Needed: the visible outer cover for the upper part of a robot's fixed right arm, 1,500 a year. Depth is measured from the robot's middle plane, x rearward of its centre, z above the floor.

- It sits on an inner half-shell whose rim lies at depth 124. There the rim runs from 33 ahead of the centre to about 48 behind it. Its top slopes from height 982 in front to 1,024 at the back.
- Below, a forearm cover begins 0.5 mm under a bowed dividing line at heights of about 850 to 865. The two differ in colour, and the joint should read as a fine, even line.
- Two 4.2 mm tapping screws come from inside at (14, 965) and (12, 890). They emerge from posts that end at depth 108, and reach to depth 118.
- No fastener may show. Guests will touch and tug it.

The cover is all surface, so everything that holds it is behind. It is a painted ABS moulding with a 2.5 mm wall.

The outer face is rounded across the arm at a radius of 130 mm and crests at a depth of about 142 mm. A flat face would show every ripple in the paint, while a gentle crown hides it and stiffens the thin wall. The flanks lean inward toward the face, which also gives them draft.

Two cored bosses reach back past the rim to depth 108 and stand on the posts there. The screws reach 10 mm in, and tightening them presses boss on post instead of bending the skin. The bosses are 8 mm across at their ends, with a 3.3 mm pilot.

On a plain skin the bosses would leave sink marks in the painted face: their walls are 3 mm thick where they meet the 2.5 mm skin, and about 1.5 mm is the most that it hides. So the skin has a groove inside round each boss, 1 mm deep and 2 mm wide, and the pilot runs 1 mm into the skin. That takes the thickest spot at the boss's root from about 3.4 mm to 3 mm, which is still more than the skin, so the marks will be fainter but may not be gone. The first mouldings must be painted and looked at along a low light; if rings still show, the bosses must be moulded apart and glued in. The grooves leave 1.5 mm of skin, with about a third of the full wall's strength in bending (1.5² / 2.5² = 0.36), and a guest's tug passes through them to the screws. So one of the first mouldings must also be screwed down and pulled hard, and its grooves looked at for cracks and whitening.

Along the elbow the edge stays 0.5 mm back from the dividing line, as the forearm's does, so two colours meet at a clean 1 mm gap and never rub.

The model, in CadQuery:

```python
"""Right upper arm."""

import math
import cadquery as cq

THIN_WALL = 2.5
SEAM = 0.5  # from the dividing line to this cover's edge
DRAFT = math.tan(math.radians(0.7))
BOSS = (8, 3.3)  # outside and pilot for a 4.2 tapping screw
RELIEF = (13.2, 1)  # width and depth of the hollow in the skin at each boss, against sink marks
ARM_SPLIT_Y = 124
ARM_BOSS_Y = 108
ARM = [(-76, 716, 14), (-24, 704, 18), (-4, 733), (47, 842, 60), (49, 1024, 8), (-32, 982, 22), (-33, 860, 60), (-77, 752, 30)]
ARM_CROWN = [(690, -52, 132), (775, -28, 140), (860, 4, 142), (950, 9, 142), (1040, 11, 140)]  # z, x and y of the outer face's ridge
ARM_CROWN_R = 130
ELBOW = [(-120, 852), (-30, 856), (14, 866, 50), (56, 848), (120, 848)]
ARM_SCREWS = [(14, 965), (12, 890)]


def corners(points):
    """Each corner of an outline, the ways to its two neighbours, and its radius."""
    spots = [cq.Vector(*p[:2]) for p in points]
    for k, (here, p) in enumerate(zip(spots, points)):
        yield here, (spots[k - 1] - here).normalized(), (spots[(k + 1) % len(spots)] - here).normalized(), p[2] if len(p) > 2 else 0


def grown(points, by):
    """The outline moved outward."""
    hand = math.copysign(1, sum(a[0] * b[1] - a[1] * b[0] for a, b in zip(points, [*points[1:], points[0]])))
    moved = []
    for here, back, on, radius in corners(points):
        first, second = cq.Vector(-back.y, back.x) * hand, cq.Vector(on.y, -on.x) * hand
        spot = here + (first + second) * (by / (1 + first.dot(second)))
        moved.append((spot.x, spot.y, radius and max(radius + by * math.copysign(1, on.cross(back).z * hand), 0.8)))
    return moved


def outline(height, points):
    """The closed outline with rounded corners, so far out from the middle of the body."""
    path = cq.Workplane("XZ", origin=(0, -height, 0))
    for k, (here, back, on, radius) in enumerate(corners(points)):
        half = back.getAngle(on) / 2
        leg, crest = radius / math.tan(half), radius / math.sin(half) - radius
        start = here + back * leg
        path = path.lineTo(start.x, start.y) if k else path.moveTo(start.x, start.y)
        if radius:
            middle, end = here + (back + on).normalized() * crest, here + on * leg
            path = path.threePointArc((middle.x, middle.y), (end.x, end.y))
    return path.close()


def crown(depth=0.0):
    """The round body behind the arm's outer face, so far under its surface."""
    ridge = [
        cq.Workplane(cq.Plane(origin=(x, ARM_CROWN_R - y, z), xDir=(0, 1, 0), normal=(0, 0, 1))).circle(ARM_CROWN_R - depth).val()
        for z, x, y in ARM_CROWN
    ]
    return cq.Workplane(obj=cq.Solid.makeLoft(ridge))


def arm(depth=0.0):
    """The left arm's outer half, so far under its surface."""
    levels = [
        outline(ARM_SPLIT_Y + h, grown(ARM, -inset - depth * 1.2)).val()
        for h, inset in ((-4, -0.2), (3, 0.15), (20, 11))
    ]
    return cq.Workplane(obj=cq.Solid.makeLoft(levels, True)).intersect(crown(depth))


def cones(y, d, length=80, draft=DRAFT):
    """A drafted post outward from y at each screw."""
    posts = [
        cq.Solid.makeCone(d / 2, d / 2 + draft * length, length, cq.Vector(x, -y, z), cq.Vector(0, -1, 0))
        for x, z in ARM_SCREWS
    ]
    return cq.Workplane(obj=cq.Compound.makeCompound(posts))


def bosses(length=50):
    """Cored screw bosses from their seats out to the skin."""
    posts = cones(ARM_BOSS_Y, BOSS[0], length)
    pilots = cones(ARM_BOSS_Y, BOSS[1], length, -DRAFT * 0.75)
    return posts.cut(pilots).intersect(crown(THIN_WALL / 2))


def make_left_upper_arm():
    region = [*ELBOW, (120, 1100), (-120, 1100)]
    cover = arm().intersect(outline(ARM_SPLIT_Y, grown(region, -SEAM)).extrude(40))
    cover = cover.cut(arm(THIN_WALL))
    # Each boss then fills the middle of its hollow, which leaves a groove round it and a deeper pilot
    cover = cover.cut(cones(ARM_SPLIT_Y, RELIEF[0], draft=-DRAFT).intersect(crown(THIN_WALL - RELIEF[1])))
    return cover.union(bosses())


result = make_left_upper_arm().mirror("XZ")
```
